- Job: the central body of a self-righting table. It joins an upright shaft, a wheel axle and a rod that carries two weights.
- Datum: the axle's axis, horizontal, 152.4 mm above the floor.
- Axle: 12 mm h8 bar right through, crossed at mid-length by a 3 x 24 mm spring pin, horizontal and square to the axle.
- Shaft: vertical, centred over the axle. Its foot is 5.96 mm across for 24.8 mm and ends 10.2 mm above the datum. A 2 x 20 mm spring pin crosses it 15.2 mm above the datum, from behind.
- Weight rod: 16 mm h8, parallel to the axle, 101.6 mm below it. The weights' inner faces are 25.4 mm apart and bear on this part.
- Bond: shaft, axle and weight rod slide in by hand with anaerobic retaining compound, which takes up their play.
- Loads: 16 N m and 120 N of pull from the shaft; 75 N from the weights.
- The shaft's pin must not show in front, and must come out for repair.
- Dry rooms; 25 a year.

The weights' faces set the width at 25.4 mm, so I make the block that size square, in mild steel milled from square bar. It runs from 35 mm above the axle to 122 mm below.

The shaft's socket is 25 mm deep. The 16 N m then presses on its wall with about 30 MPa, which S235 takes easily, and 4 mm of steel remains between the socket's floor and the axle's bore. The 5.8 mm pilot hole runs 0.6 mm past the reamed bore, and its floor stops the shaft until it is pinned.

Both cross bores are reamed in one setting to keep them parallel, at 12.03 and 16.03 mm, so that ground bar slides in by hand. Beside the larger bore the walls are still 4.7 mm thick.

The axle's pin hole goes right through. The shaft's is blind, 21 mm deep, and leaves the front whole. A 6 mm recess, 4 mm deep, frees that pin's end for a puller.

The part in CadQuery (millimetres):

```python
"""Block. Origin on the axle."""

from math import radians, tan
import cadquery as cq

WHEEL_D = 304.8
AXLE_Z = WHEEL_D / 2
WEIGHT_DROP = 101.6  # axle to the axis of the weights
BOND = 0.03  # axle and cross rod keep their ground stock size, h8, so their bores take a reamer so much over: 0.03 to 0.08 of play
SHORT = 0.2  # a spigot or foot ends so far short, so that the face or pin beside it bears
LEAD = 0.5  # lead-in of bores
EDGE = 0.4  # broken edges
DRILL_POINT = 118
BLOCK_W = 25.4
BLOCK_UP = 35  # above the axle
BLOCK_DOWN = 122  # below the axle
SOCKET_DEPTH = 25
SHAFT_PILOT_D = 5.8  # drilled before reaming; the floor that it leaves stops the shaft until it is pinned
SOCKET_PILOT_H = 0.6
SHAFT_D = 6
SHAFT_FOOT_L = SOCKET_DEPTH - SHORT  # ground to slide in the socket, on whose wall the lift bears with 30 MPa
SHAFT_FOOT = AXLE_Z + BLOCK_UP - SHAFT_FOOT_L
AXLE_D = 12
ROD_D = 16  # carries both weights through the block's foot; each bends it with 2.1 N m, or 5 MPa
AXLE_PIN = (3, 24, 0.6)  # right through the block, from behind
SHAFT_PIN = (2, 20, 0.4)  # from behind, flush, in a blind hole that leaves the block's front whole; it shears at 2.8 kN
SHAFT_PIN_UP = 5  # above the shaft's foot, where a tenth of the bending is left
SHAFT_PIN_Z = SHAFT_FOOT + SHAFT_PIN_UP - AXLE_Z
SHAFT_PIN_RECESS = (6, 4)  # diameter and depth; a blind pin's end stands free in it, so that a puller can grip it
PIN_SHORT = 1  # a blind pin stops so far short of its hole's end


def drilled(d, depth, mouth):
    """A blind hole with its drill point, entering along -Y at the point mouth."""
    tip = d / 2 / tan(radians(DRILL_POINT / 2))
    return (
        cq.Workplane("XY", origin=mouth)
        .polyline([(0, 0), (d / 2, 0), (d / 2, -depth), (0, -depth - tip)])
        .close()
        .revolve(360, (0, 0), (0, 1))
    )


def pin_hole(pin, recess, mouth):
    """The blind hole for that pin, with the recess round its end."""
    return drilled(pin[0], pin[1] + PIN_SHORT, mouth).union(drilled(*recess, mouth))


shaft_pin = pin_hole(SHAFT_PIN, SHAFT_PIN_RECESS, (0, BLOCK_W / 2, SHAFT_PIN_Z))
block = (
    cq.Workplane("XY", origin=(0, 0, BLOCK_UP))
    .rect(BLOCK_W, BLOCK_W)
    .extrude(-(BLOCK_UP + BLOCK_DOWN))
    .faces(">Z")
    .workplane(origin=(0, 0, 0))
    .cboreHole(SHAFT_PILOT_D, SHAFT_D, SOCKET_DEPTH - SOCKET_PILOT_H, SOCKET_DEPTH)
    .faces(">Z")
    .edges("%CIRCLE")
    .chamfer(EDGE)
    .faces(">X")
    .workplane(origin=(0, 0, 0))
    .hole(AXLE_D + BOND)
    .faces(">X")
    .workplane(origin=(0, 0, -WEIGHT_DROP))
    .hole(ROD_D + BOND)
    .faces("<X or >X")
    .edges("%CIRCLE")
    .chamfer(LEAD)
    .faces(">Y")
    .workplane(origin=(0, 0, 0))
    .hole(AXLE_PIN[0])
    .cut(shaft_pin)
)

result = block
```
